Two upright supports carry a 50 kg electrical box under a cart's deck; 120 are needed a year. Heights are from the floor, and forward distances from the box's back. The box takes two M8 bolts into each support, at 250 and 545 mm, driven from inside the box. Above is a cross beam with its underside at 640 mm and its front face 10 mm forward. A crossbar for cables joins the two supports at about 190 mm. A swivel with 300 mm wheels turns close by: its upright axis stands 130 mm forward and 305 mm outboard of the support's mid-plane, and its wheels sweep a radius of 307 mm at an axle height of 150 mm. The suspension can drop them 37 mm and shift them 17 mm inward.

The support has to be slim towards the swivel, yet deep enough for bolts from behind. I stand a 15 mm S235 plate on edge and tap the M8 holes into its rear edge, which leaves 3.5 mm beside each thread. The plate is 30 mm deep, so the 21.75 mm drillings stay blind.

From 175 to 705 mm high, it laps the beam's front face by 65 mm for welding. The weakest section is the 20 by 15 mm one at the beam's underside. Half the box's weight, 245 N at about 110 mm, gives 27 N/mm² there, which leaves room for jolts.

Below 216 mm the plate tapers to 10 mm, because the dropped and shifted wheels pass closest at the foot. The taper leaves about 7 mm; at full depth they would touch. Laser cutting gives the taper and the lap in one outline.

CAD program (build123d, mm):

```python
"""Box hanger."""

from build123d import *

PITCH = {3: 0.5, 4: 0.7, 5: 0.8, 6: 1, 8: 1.25, 10: 1.5, 12: 1.75, 16: 2, 20: 2.5}  # ISO 261
TAP_DRILL = {3: 2.5, 4: 3.3, 5: 4.2, 6: 5, 8: 6.8, 10: 8.5, 12: 10.2, 16: 14, 20: 17.5}
POST_THREAD_DEPTH = 18  # of blind M8 holes
HEIGHT = 800
DECK_T = 10
GRID_H = 150
GRID_TOP = HEIGHT - DECK_T
GRID_LOW = GRID_TOP - GRID_H
CROSS_W = 100
CROSS_XS = (-840, -500, -70, 370, 830)
SKIRT_LOW = 160
RAIL = 30
BOX_X = -800
BOX_Z = 396
BOX_H = 360
BOX_HANGER_W = 30
BOX_HANGER_T = 15
BOX_HANGER_TOP = 705
BOX_HANGER_TOE = 10
BOX_BOLT_ZS = (250, 545)
DUCT_LOW = SKIRT_LOW + RAIL


def at(origin, z=(0, 0, 1), x=None):
    """The place of a piece whose own z and x point these ways."""
    return Plane(origin, x_dir=x or ((0, z[0], 0) if z[0] else (-z[1], 0, 0) if z[1] else (1, 0, 0)), z_dir=z).location


def box_hanger_outline():
    """Laps the front of the last cross beam, and tapers where the swivel sweeps past; x is measured forward from the box's back, and y up from the floor."""
    lap, foot = CROSS_XS[0] + CROSS_W / 2 - BOX_X, DUCT_LOW - RAIL / 2
    with BuildSketch() as plate:
        Polygon((0, foot), (BOX_HANGER_TOE, foot), (BOX_HANGER_W, BOX_Z - BOX_H / 2), (BOX_HANGER_W, BOX_HANGER_TOP), (lap, BOX_HANGER_TOP),
                (lap, GRID_LOW), (0, GRID_LOW - lap), align=None)
    return plate.sketch


with BuildPart() as hanger:
    extrude(box_hanger_outline(), amount=BOX_HANGER_T)
    with Locations(*[at((0, z, BOX_HANGER_T / 2), (-1, 0, 0)) for z in BOX_BOLT_ZS]):
        Hole(8 / 2, POST_THREAD_DEPTH)  # M8
        Hole(TAP_DRILL[8] / 2, POST_THREAD_DEPTH + 3 * PITCH[8])

result = hanger.part
```
